Under each nose of a tracked machine hangs a castor that catches the nose when the machine pitches forward. This part is the mounting face between the castor and the frame.

Requirements, measured from the castor's swivel axis:
- Above: a vertical 40 × 40 × 2.5 mm steel tube, centred on the axis. A plate already closes its top end.
- Below: a bought castor with a top plate of 100 × 85 mm and four holes for M8 at ±40 and ±30 mm. The plate is 3 mm thick.
- Wheel load 2 kN, acting 38 mm off the axis in any direction.
- The castor is replaced in the field from below, with one spanner.
- Mud and water. 120 a year.

One spanner from below means that no loose nuts may sit on top. So the pad itself takes the threads: four holes tapped M8 in 8 mm plate, one diameter of thread.

The load acts 38 mm off the axis, which is 18 mm outside the tube's wall. It bends the pad there with 2,000 × 18 = 36 N m on a section 92 × 8, or 37 MPa, so the thread decides the thickness, not the strength.

The outline is 112 × 92 mm with 8 mm corners, a little larger than the castor's plate, so that plate bears on its whole face. A 10 mm hole in the middle opens into the tube, which would otherwise be welded shut at both ends. The pad is laser-cut from S235, tapped and welded on.

CAD program (CadQuery, mm):

```python
"""Castor pad."""

import cadquery as cq

CASTOR_PAD_T = 8
CASTOR_BOLTS = [(x, y) for x in (-40, 40) for y in (-30, 30)]

t = CASTOR_PAD_T

result = (
    cq.Workplane("XY")
    .rect(112, 92)
    .extrude(t)
    .edges("|Z")
    .fillet(8)
    .cut(cq.Workplane("XY").pushPoints(CASTOR_BOLTS).circle(8 / 2).extrude(t))
    .cut(cq.Workplane("XY").circle(10 / 2).extrude(t))
)
```
